Each wing panel of a small aircraft slides onto the body and is held there by one screw. We need the piece that links that screw to the wing. It stays in the panel for good. Volume: 400 a year.

Measured outward from the screw's axis:

- At 0: flat top of a 9.6 mm post in the body, with an M3 thread. The screw has a 5.7 mm head and comes from above.
- At 33.4 to 35: opening in the body's wall, 14.6 x 2.6 mm.
- At 35 to 37: plywood end rib of the wing, with an opening of 14.2 x 2.2 mm. Behind it is foam, which can be cut to suit.

Both openings lie flat and are centred on the screw's axis across the pull. Their middles are 1 mm above the post's top.

The load is a 75 N outward pull on landing. The parts it links can vary by half a millimetre along the pull.

The pull has to come from the rib, since foam behind it would tear. So this is a flat T: a 14 mm wide tongue through the rib, and a 22 x 10 mm head that bears on the rib's back. The head overlaps the opening by 3.9 mm each side, so 75 N gives 75 / (7.8 x 2) = 4.8 MPa on the wood.

I cut it by laser from 2 mm plywood, which fits the opening and glues well to rib and foam. The weakest section is beside the screw: (14 − 3.4) x 2 = 21 mm², or 3.5 MPa.

The screw's hole is a slot, 4.2 mm long in the direction of pull and 3.4 mm wide. It takes up the variation between body, rib and tongue, so the wing can be drawn up against the body before the screw is tightened. The end is rounded to 7 mm about the screw.

The model, in CadQuery:

```python
"""Wing tongue. Its head lies behind the root rib; its end is screwed down inside the pod. Origin: the screw."""

import cadquery as cq

ROOT_X = 55
RIB_T = 2
CORE_X0 = ROOT_X + RIB_T
TONGUE_W = 14
TONGUE_HEAD = (10, 22)
WING_SCREW_X = 20
PLY_T = 2

reach = CORE_X0 - WING_SCREW_X
result = (
    cq.Workplane("XY")
    .moveTo(0, -TONGUE_W / 2)
    .lineTo(reach, -TONGUE_W / 2)
    .lineTo(reach, -TONGUE_HEAD[1] / 2)
    .lineTo(reach + TONGUE_HEAD[0], -TONGUE_HEAD[1] / 2)
    .lineTo(reach + TONGUE_HEAD[0], TONGUE_HEAD[1] / 2)
    .lineTo(reach, TONGUE_HEAD[1] / 2)
    .lineTo(reach, TONGUE_W / 2)
    .lineTo(0, TONGUE_W / 2)
    .threePointArc((-TONGUE_W / 2, 0), (0, -TONGUE_W / 2))
    .close()
    .moveTo(0, 0)
    .slot2D(4.2, 3.4)  # takes up the tolerances of rib, tongue and pod
    .extrude(PLY_T)
)
```
